A disk drive's lid is opened by pushing a thumb piece rearward, which pulls a latch under the lid. Design the thumb piece.

Datum: the floor of a pocket in the lid, at the centre of the slot's front end.

- The pocket is 12 mm deep, its floor 22 mm wide and 67 mm long, starting 30 mm ahead of the datum.
- The floor is 3 mm thick, with a slot 6.3 mm wide whose end centres are 23.5 mm apart.
- The latch below is 2 mm steel, with screw holes of 2.5 and 3.2 mm, 15.5 mm apart along the slot. It must move 8 mm with the thumb piece and not bind on the lid.
- Nothing may stand above the pocket.
- Thumb force is 3 to 7 N in motion and about 13 N at the start.
- The lid is ABS; no lubricant. 10 to 40 °C; 3,000 a year.

It slides dry on ABS for the life of the drive, so I mould it in acetal, which runs well on ABS without grease. All its features draw in one direction, so the mould needs no slides.

Two 6 mm posts pass through the 6.3 mm slot, 15.5 mm apart. They guide the piece straight, and the slot's ends stop them after 8.3 mm: the latch's 8 mm and the posts' 0.3 mm of play. They reach 3.3 mm below the pocket's floor, 0.3 mm more than its thickness, so the latch can be screwed tight against them and still move freely.

The thumb block is 14 mm wide, 17 mm long and 11 mm high, 1 mm below the lid's top. Ahead of it a tongue only 4 mm high carries the front post and leaves room for a fingertip to push. That post takes a short 2.2 mm screw, since the tongue is shallow; the rear one takes a 2.9 mm screw. The block is hollow from below with 2 mm walls, so it does not sink as it cools.

CAD program (FreeCAD, mm):

```python
"""Release slider. z = 0 is the pocket's floor, x = 0 the slot's middle, and y runs rearward; the brief's datum is at y = 279."""

import math

import FreeCAD as App
import Part
from FreeCAD import Vector


def span(middle, size):
    return middle - size / 2, middle + size / 2


def wider(limits, by):
    return limits[0] - by, limits[1] + by


WALL, DRAFT, STEEP = 3, 1, 2  # thickness of the pocket's floor, and two drafts in degrees
POCKET_Z = 251
SLIDER_W, TONGUE, THUMB, TONGUE_H, THUMB_H = 14, (273, 290), (286, 303), 4, 11
SLIDER_POSTS = (279, 294.5)
POST_D = 6
LATCH_Z = POCKET_Z - WALL - 0.3


def rounded_wire(us, vs, z, r):
    """A rectangle between limits, with round corners."""
    (u0, u1), (v0, v1) = wider(us, -r), wider(vs, -r)
    centres = [(u1, v1), (u0, v1), (u0, v0), (u1, v0)]
    arcs = [
        Part.makeCircle(r, Vector(u, v, z), Vector(0, 0, 1), 90 * i, 90 * (i + 1))
        for i, (u, v) in enumerate(centres)
    ]
    edges = []
    for i, arc in enumerate(arcs):
        following = arcs[(i + 1) % 4]
        side = Part.makeLine(
            arc.valueAt(arc.LastParameter), following.valueAt(following.FirstParameter)
        )
        edges += [arc, side]
    return Part.Wire(edges)


def pad(us, vs, start, end, r, draft):
    """A rectangle between limits, extruded."""
    inset = (end - start) * math.tan(math.radians(draft))
    bottom = rounded_wire(us, vs, start, r)
    top = rounded_wire(wider(us, -inset), wider(vs, -inset), end, r - inset)
    return Part.makeLoft([bottom, top], True, True)


def post(point, d, start, end):
    """Round bosses."""
    height = abs(end - start)
    end_r = d / 2 - height * math.tan(math.radians(DRAFT / 2))
    return Part.makeCone(d / 2, end_r, height, Vector(*point, start), Vector(0, 0, end - start))


foot, tongue, thumb = LATCH_Z - POCKET_Z, (0, SLIDER_POSTS[0]), (0, SLIDER_POSTS[1])

slider_hollow = pad(span(0, SLIDER_W - 4), wider(THUMB, -2), 0, THUMB_H - 2, r=1, draft=STEEP)

slider = pad(span(0, SLIDER_W), THUMB, 0, THUMB_H, r=2, draft=STEEP)
top_face = max(slider.Faces, key=lambda face: face.CenterOfMass.z)
slider = slider.makeFillet(1, top_face.Edges)
slider = slider.fuse(pad(span(0, SLIDER_W), TONGUE, 0, TONGUE_H, r=2, draft=STEEP))
slider = slider.cut(slider_hollow)
slider = slider.fuse(post(tongue, POST_D, 0, foot))
slider = slider.fuse(post(thumb, POST_D + 0.15, THUMB_H - 2, foot))
# Moulded holes, on tapered pins.
slider = slider.cut(post(tongue, 1.85, foot, TONGUE_H - 1.7))
slider = slider.cut(post(thumb, 2.45, foot, THUMB_H - 2))

result = slider.removeSplitter()
Part.show(result)
```
